This strip closes the lower edge of a robot's moving bumper and ties the bumper's ends to the chassis when the owner lifts the robot by them. Datum: the bumper's upright axis; angles from the nose; heights from the bumper's lower edge.

- Bumper: outer radius 154, covering the front half to 3 mm behind the axis. Bosses for 2.2 mm screws (heads 4.2 x 1.8) at radius 149.7, ±15°, ±50° and ±76°.
- It moves 4 mm back and 2 mm to each side; its two guides, 119 mm ahead of the axis and 53 mm to each side of it, let it sway squarely only as far as it has moved back, but a push at one end also turns it.
- Chassis rim: radius 144 about a point 3 mm behind the axis. From 3.3 mm behind the axis a lip of radius 148.9 follows.
- Chassis lugs at each end: one above, 12 wide, underside at +0.3, at 82°, reaching radius 148.6; one below, 7 wide, top at -2.95, at 86°, reaching 150.8.
- Lifting load: 10 N at each end.
- Slides over carpet edges. 100,000 a year.

The gap between the lugs fixes the thickness: 2.8 mm leaves 0.15 mm below and 0.3 mm above. The strip is a flat half ring in ABS from a plain two-plate mould, gated at the nose.

Its inner radius is 146.5 mm. With the bumper fully back and 2 mm aside, under 0.3 mm remains to the chassis rim on one side. The upper lug laps the strip by 2 mm when the bumper is centred, but by only 0.5 mm on the side to which it has swayed. When a push at one end turns the bumper, its ends sway 119 / 53 = 2.2 times as far as it moves back: 2 mm aside then leaves 0.3 mm of lap, and about 2.5 mm, where the strip meets the rim, leaves none. Lifted like that, an end can slip off its lug. The upper lugs must reach 0.7 mm further, each with a recess as deep in the bumper's wall, open at the lower edge and long enough for the stroke. The outer radius of 153.8 mm stays just inside the bumper's face, and its lower edge is bevelled by about 1.5 mm to ride over carpet. Over the last 8 mm the strip narrows to the part outside 151.5 mm, which passes the chassis lip even when swayed.

Screw heads are sunk into 4.6 mm counterbores over a 1 mm web, so nothing hangs below. The last screw is the weak section. 10 N about 12 mm away, midway between the front edge of the upper lug and its middle, gives 120 N mm, and about 43 MPa of compression at the lower edge there. That is close to what ABS bears, so lifting needs testing.

CAD program (OpenSCAD, mm):

```openscad
// Bumper strip. The origin lies on the bumper's axis, 26.5 below the bumper's lower edge; the nose points to -x.

$fn = 96;
eps = 0.01;

SIDES = [-1, 1];
SMALL_CLEAR = 2.4;
SMALL_BOSS = 4.4;
BUMPER_R = 154;
BUMPER_Z = 26.5;
BUMPER_END = 3;
STRIP_R = 146.5;
STRIP_T = 2.8;
STRIP_WEB = 1;
STRIP_SCREW_R = 149.7;
STRIP_SCREW_ANGLES = [15, 50, 76];

low = BUMPER_Z - STRIP_T;

// Places at these angles to both sides of the nose.
module round_nose(r, angles) {
    for (side = SIDES, angle = angles)
        rotate([0, 0, 180 - side * angle])
            translate([r, 0, 0])
                children();
}

// A section of (radius, height) points, turned about z.
module lathe(points) {
    rotate_extrude($fn = 360)
        polygon(points);
}

module hole(z0, z1, d) {
    translate([0, 0, z0])
        cylinder(d = d, h = z1 - z0);
}

module strip() {
    difference() {
        lathe([
            [STRIP_R, low],
            [BUMPER_R - 1.6, low],
            [BUMPER_R - 0.2, low + 1.6],
            [BUMPER_R - 0.2, BUMPER_Z],
            [STRIP_R, BUMPER_Z]
        ]);

        translate([BUMPER_END, -BUMPER_R - 1, low - 1])
            cube([BUMPER_R + 1, 2 * (BUMPER_R + 1), STRIP_T + 2]);

        translate([-5, -151.5, low - eps])
            cube([15, 303, STRIP_T + 2 * eps]);

        round_nose(STRIP_SCREW_R, STRIP_SCREW_ANGLES) {
            hole(low - eps, BUMPER_Z + eps, SMALL_CLEAR);
            hole(low - eps, BUMPER_Z - STRIP_WEB, SMALL_BOSS + 0.2);
        }
    }
}

strip();
```
